Aluminium lifting pads sit on a painted steel beam. Each needs a hard separating layer beneath it, 3 mm thick, which sets the pad's height. Datum: the pad's centre; Y runs along the beam toward its end.

- The pad is 135 mm square and is mounted in either of two positions, a quarter turn apart.
- It has M8 screws at three corners of a 100 mm square, an M12 sensor at the fourth, and an 8 mm magnet lead 30 mm from the centre on one axis.
- The beam is 160 mm wide; its capped end lies at Y +80.
- A pad may bear 10 kN if the rack rocks.
- The layer mustn't creep, or the screws lose their grip.

Eighty a year, one pattern for all positions.

Rubber would creep under the screws, so I choose phenolic laminate, a hard sheet that comes in 3 mm. The pad covers about 16,500 mm² of it between the holes, so even 10 kN presses with only 0.6 MPa. The screws press harder: tightened to about 17 kN, each bears on a ring some 35 mm across around its Ø16 hole, 760 mm², with 22 MPa. The laminate stands over 100 MPa flatwise, so the screws keep their grip.

To serve both pad positions, the holes repeat every quarter turn: four at the corners of the 100 mm square and four at 30 mm from the centre. Each pad uses five of the eight. All are Ø16, which passes the M12 sensor and leaves the M8 screws free, so the pad alone sets their position.

The outline is 156 × 188 with R4 corners, 2 mm inside the beam's sides. It is shifted 16 mm inward along the beam, which keeps it 2 mm short of the capped end. A CNC router cuts the outline and all the holes in one clamping, with the dust extracted; a laser would char the edges and give off phenol and formaldehyde.

The model, in FreeCAD:

```python
"""Pad mat."""

import FreeCAD as App
import Part
from FreeCAD import Vector

SIDES = (1, -1)


def grid(x, y, about=(0, 0)):
    return [(about[0] + i * x, about[1] + j * y) for i in SIDES for j in SIDES]


PAD_Y = 425
PAD_SCREW = 50
MAT_T = 3
MAT = (156, 188)
MAT_Y = 409
MAGNET_LEAD = 30


def circles(d, points):
    return [Part.makeCylinder(d / 2, MAT_T, Vector(x, y, 0)) for x, y in points]


part = Part.makeBox(MAT[0], MAT[1], MAT_T, Vector(-MAT[0] / 2, MAT_Y - PAD_Y - MAT[1] / 2, 0))
part = part.makeFillet(4, [e for e in part.Edges if e.BoundBox.ZLength > MAT_T / 2])
part = part.cut(circles(16, grid(PAD_SCREW, PAD_SCREW) + [(MAGNET_LEAD, 0), (-MAGNET_LEAD, 0), (0, MAGNET_LEAD), (0, -MAGNET_LEAD)]))

result = part
Part.show(result)
```
